Design the cross frame that stands against the front face of a UAV's wing spar; 24 are needed a year. It holds the fuselage skins in shape and passes about 4.5 kN of vertical shear on each side from the side panels into the spar.

Heights are from the ground, widths from the centreline. The skins' inside runs from 506 to 1,043 at the middle and widens past ±430 into the wing roots. The spar covers 650 to 772 at the middle; outboard its lower edge rises 5° and its upper edge 3°. Two 3 mm keels, 75 high with tops at 582, stand at ±61.5 and must be threaded through lengthwise. Longerons of 19 mm angle have their heels at ±252, heights 648 and 870. Panel flanges fasten with 5 mm rivets or screws at ±241, heights 699 and 819. Cable ducts of 30 mm pass at ±122, height 542, and a 16 mm fuel vent hose at height 1,020. A 25 mm fuel feed hose passes at the middle, height 576. A fuel tank stands 10 mm ahead.

This frame is mostly a shape: it follows the skin, meets the spar and lets a lot of things through. I laser-cut it from 3 mm 6061 sheet and bond it flat to the spar, so it needs no flange or bend and stays out of the tank's room.

All large openings lie above or below the spar, which leaves the bond face whole. The upper window is 410 x 185 mm with 90 mm corners. The lower one is 76 mm high, just enough to pass the 75 mm keels; they then drop into slots that reach down to 553, as half laps. The feed hose runs between them, 1.5 mm above the window's lower edge, so it needs a sleeve there against chafing.

Each flange bonds over roughly 13 x 180 mm, so 4.5 kN is 1.9 MPa in the glue, with the fasteners as a second path. The rivet holes are 5.1 mm, drilled for a close fit in shear. The vent gets a 24 mm hole, and four round holes take out spare weight.

The model, in CadQuery:

```python
"""Main frame, drawn lying flat: x across from the centreline, y up from the ground, z aft. In the hull's tables and functions x runs aft from the nose."""

import math
import cadquery as cq

HULL = [  # x, half width, top, bottom
    (0, 16, 600, 576), (12, 34, 609, 567), (40, 62, 630, 553), (100, 104, 694, 534), (200, 154, 800, 517), (400, 214, 920, 504),
    (650, 254, 994, 503), (900, 279, 1033, 507), (1150, 290, 1049, 509), (1345, 294, 1050, 509), (1750, 294, 1043, 506),
    (2200, 292, 1048, 503), (2400, 288, 1058, 503), (2590, 286, 1064, 503), (2900, 278, 1068, 512), (3100, 264, 1062, 558),
    (3250, 236, 1044, 628), (3360, 186, 1012, 716), (3430, 108, 976, 784)]
FLARE = [  # the blend into the wing. x, how far it stands out, its thickness above and below the chine, where its section ends
    (1240, 0, 80, 70, 0), (1345, 12, 80, 70, 0), (1450, 60, 78, 68, 0), (1575, 155, 76, 66, 0), (1700, 270, 80, 68, 0.25), (1850, 385, 86, 72, 0.8),
    (2050, 400, 88, 74, 0.9), (2250, 400, 68, 58, 0.9), (2420, 400, 37, 32, 0.9), (2590, 400, 4.5, 4.5, 0.9), (2620, 400, 4, 4, 0.9)]
FULL_ABOVE, FULL_BELOW = 2.3, 2.7  # 2 would be an ellipse
CHINE_Z = 735
HULL_WALL = 2.5
LEAN = 0.05  # draft at every rim
BOND = 0.14
FIT = 0.1
STUB_Y = 450  # where the fuselage's shells end
T06 = 0.61
T30 = 3.04
T127 = 12.7
ANGLE_LEG = 19.05
TONGUE_X = 2122
TONGUE_T = 2 * T127
SPAR_T = T127
SPAR_PLAY = T06 / 2 + BOND
KEEL_Y = 60
HANG_Z = 553
SILL_Z = 562
BOX_Y = 252
BOX_Z = (648, 870)
RIVET_D = 5
GAUGE = 11.25
FLANGE_RIVET_Z = (699, 819)
FRONT_TANK = (1358, 2083, 223, 590, 1005, 60, 160)
ELBOW_OFF = 15
DUCT = (122, 542)
DUCT_D = 30


def cos(degrees):
    return math.cos(math.radians(degrees))


def steps(first, last, count):
    return [first + (last - first) * k / (count - 1) for k in range(count)]


def row(table, at):
    """The table's values at a station, on curves that pass through its rows and never overshoot them."""
    k = min(max(sum(r[0] <= at for r in table) - 1, 0), len(table) - 2)
    span = table[k + 1][0] - table[k][0]
    t, out = (at - table[k][0]) / span, []
    for i in range(1, len(table[0])):
        before, rate, after = ((table[j + 1][i] - table[j][i]) / (table[j + 1][0] - table[j][0]) for j in (max(k - 1, 0), k, min(k + 1, len(table) - 2)))
        p, q = (2 * r * rate / (r + rate) if r * rate > 0 else 0 for r in (before, after))
        out.append((1 + 2 * t) * (1 - t) ** 2 * table[k][i] + t * (1 - t) ** 2 * span * p + t * t * (3 - 2 * t) * table[k + 1][i] + t * t * (t - 1) * span * q)
    return out


def spread(fine, count, bend):
    """So many points of a fine line, closer together where it bends."""
    ways = [math.atan2(b[1] - a[1], b[0] - a[0]) for a, b in zip(fine, fine[1:])]
    run = [0]
    for k, (a, b) in enumerate(zip(fine, fine[1:])):
        run.append(run[-1] + math.dist(a, b) + bend * abs(ways[min(k + 1, len(ways) - 1)] - ways[max(k - 1, 0)]) / 2)
    spots = [(min(sum(r <= s for r in run), len(run) - 1) - 1, s) for s in steps(0, run[-1], count)]
    return [tuple(a + (b - a) * (s - run[k]) / (run[k + 1] - run[k]) for a, b in zip(fine[k], fine[k + 1])) for k, s in spots]


UP, DOWN = 1, -1
RIGHT, LEFT = 1, -1


def hull_section(half, x):
    """Half the hull's outline at a station, above or below the chine, as points from left to right."""
    width, top, bottom = row(HULL, x)
    high, full = (top - CHINE_Z, FULL_ABOVE) if half == UP else (CHINE_Z - bottom, FULL_BELOW)
    out, above, below, end = row(FLARE, x)
    thick = above if half == UP else below
    low = end * thick - 4 * (1 - end / FLARE[-1][4])

    def wide(z):
        return (width - LEAN * z + out / (1 + abs(z / thick) ** 2.5)) * max(1 - abs(z / high) ** full, 0) ** (1 / full)

    fine = [(-wide(z), z) for z in (low + (high - low) * (1 - cos(a)) / 2 for a in steps(0, 180, 400)[:-1])] + [(0, high)]
    left = spread(fine, 24, 0.35 * high)
    return left + [(-u, v) for u, v in left[-2::-1]]


def inset(half, at, wall, thick):
    """A half section moved inward until the wall, square to the surface, is that thick, and clears a plate of that thickness."""
    points, before, after, out = hull_section(half, at), hull_section(half, at - 0.5), hull_section(half, at + 0.5), []
    for k, (u, v) in enumerate(points):
        a, b = points[max(k - 1, 0)], points[min(k + 1, len(points) - 1)]
        nu, nv = (b[1] - a[1]) / math.dist(a, b), (a[0] - b[0]) / math.dist(a, b)
        slope = (after[k][0] - before[k][0]) * nu + (after[k][1] - before[k][1]) * nv
        depth = wall * math.hypot(1, slope) + abs(slope) * thick / 2
        out.append((u + nu * depth, v + nv * depth))
    return out


FITTED = {5: 5.1, 8: 8.2, 10: 10.2}  # for bolts and rivets in shear
MAIN_FRAME_X = TONGUE_X - (TONGUE_T / 2 + SPAR_PLAY + SPAR_T) - BOND - T30 / 2
VENT_Z = FRONT_TANK[4] + ELBOW_OFF
GAUGE_Y = BOX_Y - GAUGE


def hull_room(half):
    """The frame's half above or below the chine, as wide as the room inside the skin."""
    points = [(u, CHINE_Z + half * v) for u, v in inset(half, MAIN_FRAME_X, HULL_WALL + FIT, T30)]
    return (
        cq.Workplane("XY", origin=(0, 0, -T30 / 2))
        .spline(points, parameters=list(range(len(points))))
        .lineTo(points[-1][0], CHINE_Z)
        .lineTo(points[0][0], CHINE_Z)
        .close()
        .extrude(T30)
    )


def oblong(x, y, rounded):
    """A cutter for an opening with rounded corners."""
    return (
        cq.Workplane("XY", origin=((x[0] + x[1]) / 2, (y[0] + y[1]) / 2, 0))
        .box(x[1] - x[0], y[1] - y[0], 4 * T30)
        .edges("|Z")
        .fillet(rounded)
    )


def both_sides(y, z):
    return [(side * y, z) for side in (RIGHT, LEFT)]


frame = (
    hull_room(UP)
    .union(hull_room(DOWN))
    .intersect(cq.Workplane("XY", origin=(0, CHINE_Z, 0)).box(2 * (STUB_Y - 20), 2000, 4 * T30))
    .cut(oblong((-205, 205), (800, 985), 90))
    .cut(oblong((-90, 90), (SILL_Z, 638), 12))
)

# The keels are passed through the window, and let down into the slots.
frame = (
    frame.faces(">Z")
    .workplane(origin=(0, 0, 0))
    .pushPoints(both_sides(KEEL_Y + T30 / 2, (HANG_Z + SILL_Z + 1) / 2))
    .rect(T30 + 2 * BOND, SILL_Z + 1 - HANG_Z)
    .cutThruAll()
)

# A frame's windows for the longerons, and its holes for the side panels' flanges.
longerons = [spot for z, way in zip(BOX_Z, (1, -1)) for spot in both_sides(BOX_Y - ANGLE_LEG / 2, z + way * ANGLE_LEG / 2)]
flange_holes = [spot for z in FLANGE_RIVET_Z for spot in both_sides(GAUGE_Y, z)]
frame = (
    frame.faces(">Z")
    .workplane(origin=(0, 0, 0))
    .pushPoints(longerons)
    .rect(ANGLE_LEG + 2 * BOND, ANGLE_LEG + 2 * BOND)
    .cutThruAll()
)

result = (
    frame.faces(">Z")
    .workplane(origin=(0, 0, 0))
    .pushPoints(flange_holes)
    .hole(FITTED[RIVET_D])
    .pushPoints([(0, VENT_Z)])
    .hole(24)
    .pushPoints(both_sides(*DUCT))
    .hole(DUCT_D)
    .pushPoints(both_sides(165, 612))
    .hole(64)
    .pushPoints(both_sides(315, 822))
    .hole(44)
)
```
